The back of a welding positioner's frame needs closing between two side walls 1,160 mm apart, from a cross member up to the top cover, 60 times a year. Heights are from the tilt axis and sideways positions from the machine's middle: the cross member's top is at -860, the cover's underside at +75. The cover is held here by M6 screws at -420, 0 and 420 sideways, 34 mm in from the rear face. A copper post of 40 mm diameter carries welding current out through the back at height -410, 110 mm to one side, and must not touch steel. Its insulating block sits inside, with two M6 threads 52 mm either side of the post. A hand control hangs on the outside by a magnet.

The magnet calls for a steel face, and the walls gain from a brace, so this is 6 mm S235 welded in along its edges. It is laser-cut and folded once.

The fold makes a 50 mm flange at the top, on which the cover lies. Three M6 holes are tapped in it; 6 mm of plate gives six turns of thread, enough for a cover. They lie 34 mm from the rear face, clear of the 8 mm inside bend and 16 mm from the flange's edge.

The post passes through a 50 mm hole, which leaves 5 mm of air all round. Two 6.6 mm holes beside it take the insulating block's screws from outside, so the block can be tightened with the frame closed. The face stays flat elsewhere for the magnet.

CAD program (build123d, mm):

```python
"""Rear plate, drawn in side view: x runs forward and y up from the tilt axis; z runs sideways from the machine's middle, against the Y of the names below."""

import math
from collections import namedtuple
from build123d import *

AXIS_Z = 1030  # tilt axis above the floor
TILT_RANGE = 120
HEAVY = 20
LIGHT = 6
LIGHT_BEND = 8
LEG_H = 150
REAR_X = -970
LEG_TOP = HEAVY + LEG_H
WALL_OUT, WALL_TOP = 600, 75  # outer face; top above the tilt axis
WALL_IN = WALL_OUT - HEAVY
WALL_EDGE = 95  # front edge from the tilt axis; it lies parallel to the fully tilted table
APRON_X = 220
APRON_Z = 240
APRON_SLOPE = 9
REAR_FLANGE = 50
RAIL_X = -650
COVER_SCREW_Y = (-420, 0, 420)
COVER_SCREW_X = (REAR_X + 34, RAIL_X - 22)
STUD_Y, STUD_Z, STUD_GAP_D = 110, 620, 50  # the welding return's post, and the hole by which a steel plate keeps clear of it
STUD_PLATE_SCREWS = (-52, 52)
SHIM_T = 2
SEAT_ANGLE = 30  # normal of the tilt bearing's seat on each side wall, above level
SEAT_T = 28
SEAT_DROP = 140
SEAT_UNDER = SEAT_DROP + SHIM_T + SEAT_T
CLEAR = {4: 4.5, 5: 5.5, 6: 6.6, 8: 9, 10: 11, 12: 13.5, 16: 17.5}
DOWN = (Align.CENTER, Align.CENTER, Align.MAX)
CUT = Mode.SUBTRACT


def polar(r, angle):
    return r * math.cos(math.radians(angle)), r * math.sin(math.radians(angle))


def meet(p, p_angle, q, q_angle):
    """Where two lines cross, each given by a point and its direction."""
    (a, b), (c, d) = polar(1, p_angle), polar(1, q_angle)
    run = ((q[0] - p[0]) * d - (q[1] - p[1]) * c) / (a * d - b * c)
    return p[0] + run * a, p[1] + run * b


def nearest(vertices, point):
    return vertices.sort_by_distance((*point, 0))[0]


EDGE_POINT, EDGE_ANGLE = polar(WALL_EDGE, 90 - TILT_RANGE), 180 - TILT_RANGE
SEAT_POINT = polar(SEAT_UNDER, 180 + SEAT_ANGLE)
APRON_CORNER = (APRON_X, APRON_Z - AXIS_Z)
NOTCH = meet(APRON_CORNER, -APRON_SLOPE, EDGE_POINT, EDGE_ANGLE)
WALL_OUTLINE = [(REAR_X, LEG_TOP - AXIS_Z), (APRON_X, LEG_TOP - AXIS_Z), APRON_CORNER, NOTCH, meet(EDGE_POINT, EDGE_ANGLE, SEAT_POINT, 90 + SEAT_ANGLE),
                meet((0, WALL_TOP), 0, SEAT_POINT, 90 + SEAT_ANGLE), (REAR_X, WALL_TOP)]
Strip = namedtuple("Strip", "corners radii t width")
REAR_STRIP = Strip([(REAR_X + REAR_FLANGE, WALL_TOP), WALL_OUTLINE[-1], WALL_OUTLINE[0]], [LIGHT_BEND], LIGHT, 2 * WALL_IN)


def turns_of(corners):
    """The angle by which a chain of corners turns at each inner one; left is positive."""
    ways = [math.degrees(math.atan2(b[1] - a[1], b[0] - a[0])) for a, b in zip(corners, corners[1:])]
    return ways, [(b - a + 180) % 360 - 180 for a, b in zip(ways, ways[1:])]


def strip_section(strip):
    ways, turns = turns_of(strip.corners)
    mitres = [(ways[0], 0), *zip(ways, turns), (ways[-1], 0)]
    back = [tuple(p + v for p, v in zip(corner, polar(strip.t / math.cos(math.radians(turn / 2)), way + turn / 2 + 90))) for corner, (way, turn) in zip(strip.corners, mitres)]
    with BuildSketch(mode=Mode.PRIVATE) as section:
        Polygon(*strip.corners, *back[::-1], align=None)
        for face, other, turn, r in zip(strip.corners[1:], back[1:], turns, strip.radii):
            inside, outside = (other, face) if turn > 0 else (face, other)
            fillet(nearest(section.vertices(), inside), r)
            fillet(nearest(section.vertices(), outside), r + strip.t)
    return section.sketch


def drill(points, d, top, depth, plane=Plane.XY):
    """Holes in the part that is being built, down from the height top of the plane."""
    with Locations(*[plane.location * Pos(x, y, top) for x, y in points]):
        Cylinder(d / 2, depth, align=DOWN, mode=CUT)


ALONG_X = Plane(origin=(0, 0, 0), x_dir=(0, 1, 0), z_dir=(1, 0, 0))  # points on it are (y, z)
ALONG_Y = Plane(origin=(0, 0, 0), x_dir=(0, 0, 1), z_dir=(0, 1, 0))  # points on it are (z, x)

with BuildPart() as plate:
    extrude(strip_section(REAR_STRIP), WALL_IN, both=True)
    drill([(y, COVER_SCREW_X[0]) for y in COVER_SCREW_Y], 6, WALL_TOP, LIGHT, ALONG_Y)
    drill([(STUD_Z - AXIS_Z, -STUD_Y)], STUD_GAP_D, REAR_X + LIGHT, LIGHT, ALONG_X)
    drill([(STUD_Z - AXIS_Z, y - STUD_Y) for y in STUD_PLATE_SCREWS], CLEAR[6], REAR_X + LIGHT, LIGHT, ALONG_X)

result = plate.part
```
